The outer bearing of a mower's wheel axle needs a cap that holds it, carries a lip seal against mud and water, and closes the drive's housing. Taking the housing-side face of the cap's flange as datum, a 0.85 mm seal lies against it, the housing offers a 38.08 mm seat down to 7 mm inboard and a 56 × 72 mm flange with four M4 bolts at 26 × 58 mm, the 32 × 9 mm bearing stands from 4 inboard to 5 outboard, where its outer ring must be stopped, and the seal, 26 × 7 mm for a 15 mm shaft, from 7 to 14 outboard; the turning wheel begins at 33 outboard. The bearing's load is 252 N, and 20,000 caps are made a year.

The cap has to align the bearing with the housing, so a spigot of 38 mm stands 6.5 mm inboard of the flange, in the housing's seat, and the bearing sits partly inside it. This leaves a 3 mm wall round the bearing, and the 252 N press on it with only 252 / (32 × 9) = 0.9 MPa.

Glass-filled PA6 is moulded with a 3 mm flange. The bearing's seat is then bored to 31.98 mm for a light press fit, which a moulded bore would not hold. A shoulder at 5 mm outboard stops the outer ring.

The lip seal's 26 mm seat is formed from outside, with a lead-in for pressing. Beyond the flange the cap narrows to a nose of about 32 mm that ends at 14.3 mm, well short of the wheel.

The model, in FreeCAD:

```python
"""Bearing cap."""

import FreeCAD as App
import Part
from FreeCAD import Vector

WALL = 3
GASKET_FITTED = 0.85
M4_CLEAR = 4.5
PAD_X = 153.3
FLANGE_H, FLANGE_W, FLANGE_CORNER, FLANGE_BOLTS = 56, 72, 8, (26, 58)
MOUNT_END_X = PAD_X + GASKET_FITTED + WALL
CAP_X = MOUNT_END_X + GASKET_FITTED
BEARING_X, BEARING_D, BEARING_W, BEARING_PRESS = 154, 32, 9, 0.02  # ball bearing 6002, in a seat bored to N7
SPIGOT_X, SPIGOT_D = 151.5, 38  # centres the bearing cap in the motor mount
SEAL_X, LIP_SEAL_D, LIP_SEAL_W = 165, 26, 7  # rotary shaft seal, DIN 3760


def turned(*outline):
    """A solid of revolution about z from (diameter, z) corners."""
    points = [Vector(d / 2, 0, z) for d, z in outline]
    profile = Part.Face(Part.makePolygon(points + points[:1]))
    return profile.revolve(Vector(0, 0, 0), Vector(0, 0, 1), 360)


def flange():
    plate = Part.makeBox(FLANGE_H, FLANGE_W, WALL, Vector(-FLANGE_H / 2, -FLANGE_W / 2, 0))
    plate = plate.makeFillet(FLANGE_CORNER, [e for e in plate.Edges if e.BoundBox.ZLength > WALL / 2])
    dx, dy = FLANGE_BOLTS
    holes = [Part.makeCylinder(M4_CLEAR / 2, WALL + 2, Vector(x, y, -1))
             for x in (-dx / 2, dx / 2) for y in (-dy / 2, dy / 2)]
    return plate.cut(holes)


def moulded_bearing_cap():
    seat, seal = SPIGOT_X - CAP_X, SEAL_X - CAP_X
    floor = BEARING_X - CAP_X + BEARING_W
    body = turned((0, seat), (SPIGOT_D - 0.8, seat), (SPIGOT_D - 0.04, seat + 0.6), (SPIGOT_D + 0.06, 1), (SPIGOT_D - 0.5, floor + 0.5), (32, floor + 3.5), (31.6, seal + LIP_SEAL_W + 0.3), (0, seal + LIP_SEAL_W + 0.3))
    inside = turned((0, seat - 1), (BEARING_D + 1, seat - 1), (BEARING_D + 1, seat), (BEARING_D - 0.4, seat + 0.7), (BEARING_D - 0.6, floor), (28, floor), (27, floor + 0.4), (20, floor + 0.4), (20, seal),
                    (LIP_SEAL_D, seal), (LIP_SEAL_D, seal + LIP_SEAL_W - 0.3), (LIP_SEAL_D + 1.4, seal + LIP_SEAL_W + 0.4), (0, seal + LIP_SEAL_W + 0.4))
    return flange().fuse(body).removeSplitter().cut(inside)


bore = Part.makeCylinder((BEARING_D - BEARING_PRESS) / 2, BEARING_X + BEARING_W - SPIGOT_X,
                         Vector(0, 0, SPIGOT_X - CAP_X))  # bored
cap = moulded_bearing_cap().cut(bore).removeSplitter()

result = cap
Part.show(result)
```
